Design the dry housing of a small ROV for 100 m, fresh and sea water. It is 186 mm long between nose and rear cap, whose faces bear on its ends with 7.9 kN.

From the front end: the nose has a 99.8 mm spigot, 22 mm long, with O-rings at 11 and 17 mm. A loose ring comes on from behind to pull nose and tube together; its bore is 106.4 mm, with a recess of 109.4 mm, 3 mm deep, at the nose's face. From the rear end: the cap's spigot is 101 mm for 7 mm, then 99.8 mm to 22 mm, with O-rings at 11 and 17 mm. It has four M3 threads at 45 degrees, 4.5 mm in.

Foam floats with 106.6 mm bores slide over the outside. The vehicle floats with only tens of grams to spare. We build 50 a year.

Weight decides the wall. Only the sealing lands need a 100 mm bore, 22 mm long at each end. Between them I open it to 103 mm, which leaves 1.5 mm of wall and saves about 176 g.

Hoop stress is 1.0 MPa x 53 / 1.5 = 35 MPa, far below the yield of 6061-T6. Buckling matters more: the short-cylinder formula gives about 3 MPa for 142 mm between the lands, three times the working pressure.

The outside is 106 mm, so ring and floats slide on. A 109 mm collar, 3 mm long, at the front gives the ring its hold. The rear mouth is 101.2 mm for 7 mm, so that the cap's O-rings pass the screw holes untouched. Those four holes are countersunk, to keep the heads out of the way. The tube is turned, and needs clear anodising against sea water.

The part in build123d (millimetres):

```python
"""Pressure tube; z = 0 at its rear end, z toward the nose."""

import math
from build123d import *

CLEAR = {2: 2.4, 2.2: 2.7, 2.9: 3.3, 3: 3.4, 4: 4.5, 5: 5.5}
SINK_D = 6.72                                   # head of ISO 10642 M3
NOSE_Y = -174
TUBE_OD, TUBE_ID, TUBE_COLLAR_D, TUBE_COLLAR_L = 106, 100, 109, 3
CAP_Y = 20
CAP_T = 8
TUBE_L = CAP_Y - CAP_T - NOSE_Y
TUBE_RELIEF_D, TUBE_LAND, TUBE_RAMP = 103, 22, 6        # the bore is wider between the sealing lands
STEP_D, STEP_L = 101.2, 7                       # the tube's rear mouth lets the O-rings pass the screw holes untouched
CAP_SCREW_ANGLES = (45, 135, 225, 315)
CAP_SCREW_IN = 4.5
DOWN = (Align.CENTER, Align.CENTER, Align.MAX)


def at(point, way=(0, 0, 1)):
    """A place at point whose z is way."""
    return Location(Plane(origin=point, z_dir=way))


def polar(r, angle):
    return r * math.cos(math.radians(angle)), r * math.sin(math.radians(angle))


def radial(r, z, angles):
    """Places on a cylinder, looking outward."""
    return [at((*polar(r, a), z), (*polar(1, a), 0)) for a in angles]


def contour(points):
    """The half section of a round piece from (r, z) corners; a third number is the radius of an arc that ends there, anticlockwise if positive."""
    with BuildSketch(Plane.XZ) as section:
        with BuildLine():
            for a, b in zip(points, points[1:] + points[:1]):
                RadiusArc(a[:2], b[:2], -b[2]) if len(b) > 2 else Line(a[:2], b[:2])
        make_face()
    return section.sketch


def holes(places, d, depth):
    with Locations(*places):
        Cylinder(d / 2, depth, align=DOWN, mode=Mode.SUBTRACT)


EDGE = 0.3      # chamfer on both edges of the rear end
TUBE_OUTSIDE = [(TUBE_OD / 2 - EDGE, 0), (TUBE_OD / 2, EDGE), (TUBE_OD / 2, TUBE_L - TUBE_COLLAR_L), (TUBE_COLLAR_D / 2, TUBE_L - TUBE_COLLAR_L), (TUBE_COLLAR_D / 2, TUBE_L)]
TUBE_MOUTH = [(TUBE_ID / 2 + 0.7, 0), (TUBE_ID / 2, 2), (TUBE_ID / 2, TUBE_LAND), (TUBE_RELIEF_D / 2, TUBE_LAND + TUBE_RAMP)]     # with a lead-in for the O-rings
TUBE_REAR_MOUTH = [(STEP_D / 2 + EDGE, 0), (STEP_D / 2, EDGE), (STEP_D / 2, STEP_L), (TUBE_ID / 2, STEP_L + 2), *TUBE_MOUTH[2:]]

with BuildPart() as tube:
    revolve(contour(TUBE_OUTSIDE + [(r, TUBE_L - z) for r, z in TUBE_MOUTH] + TUBE_REAR_MOUTH[::-1]), Axis.Z)
    holes(radial(TUBE_OD / 2, CAP_SCREW_IN, CAP_SCREW_ANGLES), CLEAR[3], 5)
    with Locations(*radial(TUBE_OD / 2, CAP_SCREW_IN, CAP_SCREW_ANGLES)):
        Cone(1.5, SINK_D / 2, SINK_D / 2 - 1.5, align=DOWN, mode=Mode.SUBTRACT)

result = tube.part
```
